This is the fixed half of a folding drone arm's hinge; 8,000 a year. Datum: the joint face and the arm's axis. The arm folds down through 90 degrees.

- Inner tube: 40 mm across, ending 26 mm behind the face, with 4.1 mm holes 53 mm behind it, on both sides and on top.
- Fold bolt: 6 x 25 mm shoulder, in the face's plane, 34.5 mm below the axis. It carries the moving half's 8 mm lug, a 1 mm friction washer on one side, and on the other a 9 mm sleeve that disc springs, 3.6 mm high, push through this part against the lug.
- The lug's heel needs a stop 23 mm below the axis.
- Latch: 16.6 mm wide, on a 4 mm pin 6 mm behind the face and 30 mm above the axis. It stops on a flat 23 mm above the axis. Its 6.5 mm spring stands 14 mm behind the face, foot at 21 mm.
- Leads cross in an 18.5 mm conduit, held by a 37.9 mm rubber bush 20 to 25 mm behind the face.

Flight pulls the bolt outward with 620 N. Spray reaches everything.

One piece has to hold a tube socket, two cheeks and two ears in line. At 8,000 a year that is a die casting in A380, painted, with only the fits machined. The die opens along the arm, so the body narrows by 1 degree away from the joint.

The socket is 40.2 mm, which leaves 0.2 mm for adhesive; three rivets back up the bond. A passage of about 37 mm ahead of it squeezes the conduit's bush and forms the tube's shoulder.

The cheeks are 5 mm thick and 10 mm apart, for lug, washer and the sleeve's last 1 mm. One is reamed to 9 mm for the sleeve, the other to 6 mm for the bolt. In bending each sees 310 N x 11.5 mm / 188 mm³, about 19 MPa; the fillets into the thin body see several times that and need a load test.

The floors between cheeks and between ears are milled at 23 mm, since both are stops. The ears stand 17 mm apart, and a 2 mm deep pocket keeps the spring's foot in place.

CAD program (build123d, mm):

```python
"""Hinge fork."""

import functools
import math
from typing import NamedTuple
from build123d import *

PITCH = {3: 0.5, 4: 0.7, 5: 0.8}
LEAD_IN = 0.5
BOND = 0.2  # play of a tube in its socket
DIE_DRAFT = 1.5
DIE_FILLET = 1
STOCK, FLANK_STOCK = 0.3, 0.7  # left on the casting for the cutter; on drafted flanks, at the parting
INNER_D = 40
HEAD, HINGE_TAPER = 23, 1  # the axis to the milled floors between the cheeks and between the ears; the draft of the body's outside, cheeks and ears
FORK_HEAD, FORK_L, FORK_D, FORK_RIVET, FORK_WAY = 26, 62, 44, -53, 37  # the diameter holds at the rivets
PIN_Z = -34.5
PIN_D = 6
LUG_R = 9
LUG_W = 20
LUG_GAP = 10
LUG_ROOT = 2
LUG_RAMPS = (-15, 24)
FOLD_SLEEVE_D = 9
LATCH_X = -6
LATCH_Z = 30
SPRING_PIN_D = 4
EAR_R, EAR_GAP, EAR_W, EAR_RAMPS = 5.5, 17, 26, (-21, 30)
LATCH_SPRING_X = -14
SPRING_D = 6.5
SPRING_FOOT = 21
SPRING_POCKET = SPRING_D + 1
RIVET_D, RIVET_WAYS = 4, [(0, 1, 0), (0, -1, 0), (0, 0, 1)]
ON_FLOOR, HANGING = (Align.CENTER, Align.CENTER, Align.MIN), (Align.CENTER, Align.CENTER, Align.MAX)


class Bore(NamedTuple):
    """A hole from "at" along "along". kind: drill, ream, tap (blind, depth is the thread's) or tap through."""
    at: tuple
    along: tuple
    d: float
    depth: float
    kind: str = "drill"

    @property
    def drill_d(self):
        return self.d - PITCH[self.d] if self.kind.startswith("tap") else self.d

    @property
    def drill_depth(self):
        return self.depth + (3 * PITCH[self.d] if self.kind == "tap" else 0)


def drill(bores):
    """Cuts the holes into the part that is being built."""
    for b in bores:
        with Locations(Plane(origin=b.at, z_dir=b.along)):
            Cylinder(b.d / 2, b.depth, align=ON_FLOOR, mode=Mode.SUBTRACT)
            if b.kind == "tap":
                Cylinder(b.drill_d / 2, b.drill_depth, align=ON_FLOOR, mode=Mode.SUBTRACT)


def rod(d, start, end, mode=Mode.ADD):
    """A cylinder between two points of the part that is being built."""
    way = Vector(end) - Vector(start)
    with Locations(Plane(origin=start, z_dir=way)):
        Cylinder(d / 2, way.length, align=ON_FLOOR, mode=mode)


def lean(length, draft):
    """How far a drafted face leans over a length."""
    return length * math.tan(math.radians(draft))


def peg(d, start, end, draft, mode=Mode.ADD):
    """A cone between two points of the part that is being built; it narrows from d by its draft."""
    way = Vector(end) - Vector(start)
    with Locations(Plane(origin=start, z_dir=way)):
        Cone(d / 2, d / 2 - lean(way.length, draft), way.length, align=ON_FLOOR, mode=mode)


def outline(points, radius=0, plane=Plane.XY):
    """A sketch of one polygon, with its corners rounded."""
    with BuildSketch(plane) as sketch:
        with BuildLine():
            Polyline(*points, close=True)
        make_face()
        if radius:
            fillet(sketch.vertices(), radius)
    return sketch.sketch


def polar(r, angle):
    return r * math.cos(math.radians(angle)), r * math.sin(math.radians(angle))


def rivet_bores(x, d, wall):
    return [Bore((x, y * d / 2, z * d / 2), (0, -y, -z), RIVET_D + 0.1, wall + 1.5) for _, y, z in RIVET_WAYS]


FACE_R, FIN_ROOT, CHEEK = FORK_D / 2 + lean(-FORK_RIVET, HINGE_TAPER), 12, (LUG_W - LUG_GAP) / 2


def fin(side, width, gap=0, floor=0):
    """A rib with this side view on a hinge half; with gap, two cheeks that stand on a floor at that height."""
    with BuildPart() as rib:
        extrude(side, width, both=True)
        with BuildSketch(Plane.YZ):
            Rectangle(width, 5 * HEAD)
        extrude(amount=FORK_L, both=True, taper=HINGE_TAPER, mode=Mode.INTERSECT)
        if gap:
            with BuildSketch(Plane.YZ):
                with Locations((0, floor + math.copysign(HEAD, floor))):
                    RectangleRounded(gap, 2 * HEAD, DIE_FILLET)
            extrude(amount=FORK_L, both=True, taper=-HINGE_TAPER, mode=Mode.SUBTRACT)
    return rib.part


def ears(x, foot, gap, floor):
    """The pair of ears on a hinge half's back that carries a pin at x, and runs out at foot."""
    top, end = LATCH_Z + EAR_R, x + math.copysign(EAR_R, x)
    with BuildSketch(Plane.XZ) as side:
        add(outline([(0, FIN_ROOT), (0, top + lean(abs(end), DIE_DRAFT)), (end, top), (foot, HEAD + 2), (foot, FIN_ROOT)]))
        fillet(side.vertices().sort_by_distance((end, top))[0], EAR_R - 1)
    return fin(side.sketch, EAR_W, gap, floor)


def cored_socket(d, mouth, seat):
    """(x, radius) of the core for a tube of diameter d, from its lead-in to the shoulder."""
    inward, r = math.copysign(1, seat - mouth), (d + BOND) / 2
    return [(mouth, 0), (mouth, r + LEAD_IN), (mouth + inward * (LEAD_IN + STOCK), r - STOCK), (seat - inward * STOCK, r - STOCK - lean(abs(seat - mouth), DIE_DRAFT))]


FORK_BORES = [Bore((0, -LUG_W / 2, PIN_Z), (0, 1, 0), FOLD_SLEEVE_D, CHEEK, "ream"), Bore((0, LUG_GAP / 2, PIN_Z), (0, 1, 0), PIN_D, CHEEK, "ream"),
              Bore((LATCH_X, EAR_W / 2, LATCH_Z), (0, -1, 0), SPRING_PIN_D, EAR_W), *rivet_bores(FORK_RIVET, FORK_D + 1, 2.5)]


@functools.cache
def fork_casting():
    with BuildSketch(Plane.XZ) as lug:
        with Locations((0, PIN_Z)):
            Circle(LUG_R)
        x, z = polar(LUG_R, 205)
        add(outline([(0, -FIN_ROOT), (LUG_RAMPS[0], -FIN_ROOT), (LUG_RAMPS[0], -HEAD - 2), (x, PIN_Z + z), (0, PIN_Z)]))
        fillet(lug.vertices().sort_by_distance((0, PIN_Z + LUG_R))[0], LUG_ROOT)
    with BuildPart() as casting:
        peg(2 * FACE_R, (0, 0, 0), (-FORK_L, 0, 0), HINGE_TAPER)
        add([fin(lug.sketch, LUG_W + 2 * FLANK_STOCK, LUG_GAP - 2 * FLANK_STOCK, -HEAD - FLANK_STOCK), ears(LATCH_X, EAR_RAMPS[0], EAR_GAP - 2 * FLANK_STOCK, HEAD + FLANK_STOCK)])
        fillet(casting.edges(Select.NEW).filter_by(lambda e: e.center().X < -1), DIE_FILLET)
        seat = -FORK_HEAD - STOCK
        revolve(outline([*cored_socket(INNER_D, -FORK_L, -FORK_HEAD), (seat, FORK_WAY / 2), (0, FORK_WAY / 2 + lean(-seat, 2)), (0, 0)]), Axis.X, mode=Mode.SUBTRACT)
    return casting.part


with BuildPart() as fork:
    add(fork_casting())
    rod(INNER_D + BOND, (-FORK_HEAD, 0, 0), (-FORK_L, 0, 0), Mode.SUBTRACT)
    with Locations((0, 0, -HEAD)), GridLocations(1, LUG_GAP + CHEEK, 1, 3):  # the cheeks are milled on both sides
        Box(FORK_L, LUG_GAP, HEAD, align=HANGING, mode=Mode.SUBTRACT)
    with Locations((0, 0, HEAD)):
        Box(FORK_L, EAR_GAP, HEAD, align=ON_FLOOR, mode=Mode.SUBTRACT)
    rod(SPRING_POCKET, (LATCH_SPRING_X, 0, SPRING_FOOT), (LATCH_SPRING_X, 0, HEAD), Mode.SUBTRACT)
    drill(FORK_BORES)

result = fork.part
```
